Each of three coloured LED modules hangs on a pivot and shines down on a plate. The part carries one module and turns with it; 15 a year.

The datum is the pivot axis, which is horizontal, where it meets the part's rear face. An M4 screw comes along the axis from behind, through a spacer 15 mm across. It turns with the part, so it needs a firm thread there.

The LED's mounting face is centred 30 mm in front of the datum, 11.5 mm below it and 12 mm to the right. Its light points down and leans 14° forward. Seen from above, the whole module is turned 12° anticlockwise about the light's axis, from square with the pivot face. The LED is a 20 mm star board, glued on, with wires leaving upward at ±9.5 mm from its centre, to left and right before that turn. A housing 30 mm square sits round it, with M4 threads on a 22.5 mm square; two diagonal screws are enough.

The LED gives off 2.1 W for up to 10 s in each minute. The module weighs about 50 g.

One bent sheet joins the upright pivot face to the sloping LED face and leads heat away without a joint. It is laser-cut from 3 mm 5052-H32, an alloy that bends well, and folded once.

The fold is 104°: 90° brings the shelf level, and the other 14° leans the light forward. The inside radius is 4 mm. The ear is 24 mm wide, enough for the 15 mm spacer.

Three millimetres of aluminium would give M4 only four turns of soft thread. The ear therefore has a 5.4 mm hole for a pressed-in steel clinch nut.

The shelf is 33 mm square, so the 30 mm housing sits fully on it. It carries two 4.5 mm holes for the diagonal screws and two 4.2 mm wire holes with room for insulating sleeves.

Ten seconds at 2.1 W is 21 J. The bracket alone weighs about 18 g and stores 16 J/K, so one exposure warms it by little more than 1 K. Repeated every minute, 21 J is 0.35 W on average. The bracket's 43 cm² of open surface sheds about 0.026 W/K to still air (at 6 W/m²K), so it settles about 14 K above the room, which the LED bears easily.

CAD program (CadQuery, mm):

```python
"""LED bracket.

The origin is the datum. z points forward along the pivot axis, y up, and x to the right as seen from the front.
The names FRONT and UP below belong to the sheet lying flat, not to the bracket as it hangs.
"""

import cadquery as cq

CLEAR_M4 = 4.5
SHEET_T = 3.04
SHEET_R = 4
STAR_NOTCH_R = 9.5
CLINCH_HOLE_D = 5.4
EAR_W, EAR_UP, EAR_DROP, SHELF_BEND = 24, 26, 10, 104
SHELF_W, SHELF_REACH, SHELF_ASIDE, SHELF_YAW, SHELF_LEAD_D = 33, 22, 12, 12, 4.2
LED_BOLT_PITCH = 22.5
FRONT = (0, -1, 0)
UP = (0, 0, 1)

LED_SPOTS = [
    (LED_BOLT_PITCH / 2, LED_BOLT_PITCH / 2),
    (-LED_BOLT_PITCH / 2, -LED_BOLT_PITCH / 2),
]
SHELF_ROOT = cq.Plane(origin=(0, -EAR_DROP, 0), xDir=FRONT, normal=UP)

ear = (
    cq.Workplane("XY")
    .box(EAR_W, EAR_DROP + EAR_UP, SHEET_T, centered=(True, False, False))
    .translate((0, -EAR_DROP, 0))
    .edges("|Z and >Y")
    .fillet(2)
    .faces(">Z")
    .workplane(origin=(0, 0, 0))
    .hole(CLINCH_HOLE_D)
)

bend = (
    cq.Workplane("XZ", origin=(0, -EAR_DROP, 0))
    .rect(EAR_W, SHEET_T, centered=(True, False))
    .revolve(SHELF_BEND, (0, SHEET_R + SHEET_T, 0), (-1, SHEET_R + SHEET_T, 0))
)

# The shelf is drawn flat, then turned up about the axis of the bend.
led_plate = (
    cq.Workplane(SHELF_ROOT)
    .transformed(offset=(SHELF_REACH, SHELF_ASIDE, 0), rotate=(0, 0, 90 + SHELF_YAW))
    .rect(SHELF_W, SHELF_W)
    .extrude(SHEET_T)
    .edges("|Z")
    .fillet(1)
    .pushPoints(LED_SPOTS)
    .circle(CLEAR_M4 / 2)
    .cutBlind(SHEET_T)
    .pushPoints([(-STAR_NOTCH_R, 0), (STAR_NOTCH_R, 0)])
    .circle(SHELF_LEAD_D / 2)
    .cutBlind(SHEET_T)
)
shelf = (
    cq.Workplane(SHELF_ROOT)
    .rect(SHELF_REACH / 2, EAR_W, centered=(False, True))
    .extrude(SHEET_T)
    .union(led_plate)
    .rotate(
        (0, -EAR_DROP, SHEET_R + SHEET_T),
        (-1, -EAR_DROP, SHEET_R + SHEET_T),
        SHELF_BEND,
    )
)

result = ear.union(bend).union(shelf)
```
